Under the upper strand of the cell's conveyor belt we need a surface for the belt to slide on. Datum: the belt's centre line, midway between the rollers, at the height of their axes.

- The rollers are 56 mm across, with axes 885 mm to each side. The belt's underside runs 28 mm up.
- Four aluminium ties cross below, their tops 20 mm up, at -560, -277, 222 and 700 mm. Slots along them take M6 nuts; put screws 300 mm to either side.
- The belt is 730 mm wide. Under its front edge runs a guide strip, 6 mm wide and 4 deep, centred 356 mm from the centre line. The rear rail's face is at 385 mm.

The robot's gripper may press down with 150 N anywhere. The side rails are aluminium, and the hall warms and cools. 60 a year.

Between ties and belt there are 8 mm, so a flat plate of 7.94 mm fills the gap with no packing. Aluminium grows with the rails, so warming doesn't strain the screws. I use 5052, laser-cut and anodised.

One end reaches 285 mm past its last tie. With 150 N at its edge, spread over the plate's width, it bends down about 1 mm; between ties it is about 0.2 mm.

The plate is 1,690 mm long and ends 40 mm short of each roller's axis, clear of the roller. It is 724 mm wide and sits 13 mm to the rear. Its front edge then stays 4 mm off the guide strip, its rear edge 10 mm off the rail, and it still supports the belt to its rear edge.

Eight M6 screws, two per tie, are countersunk so that nothing rubs the belt. The heads need about 3.4 mm of the thickness.

The model, in build123d:

```python
"""Slider bed. Aluminium like the rails, so that it grows with them; screwed to every tie.
Origin: on its top face, 27.94 mm above the datum at the rollers' axes; x runs along the belt, y to the rear"""

from build123d import *

CLEAR = {3: 3.4, 4: 4.5, 5: 5.5, 6: 6.6, 8: 9, 10: 11, 12: 13.5}  # ISO 273 clearance holes
SUNK = 2.24  # ISO 10642: head over thread
PLATE_8 = 7.94
TIE_XS = (-560, -277, 222, 700)
BED, BED_OFF, BED_SCREW_Y = (1690, 724, PLATE_8), 13, 300  # it lies to the rear of the belt's strip


def grid(xs, ys, z=0):
    return [Pos(x, y, z) for x in xs for y in ys]


def both(half):
    return -half, half


def countersunk(m, places, depth):
    with Locations(*places):
        CounterSinkHole(CLEAR[m] / 2, SUNK * m / 2, depth, 90)


def bed_screws(z=0):
    return grid(TIE_XS, both(BED_SCREW_Y), z)


with BuildPart() as bed:
    with BuildSketch():
        with Locations((0, BED_OFF)):
            RectangleRounded(*BED[:2], 5)
    extrude(amount=-BED[2])
    countersunk(6, bed_screws(), BED[2])

result = bed.part
```
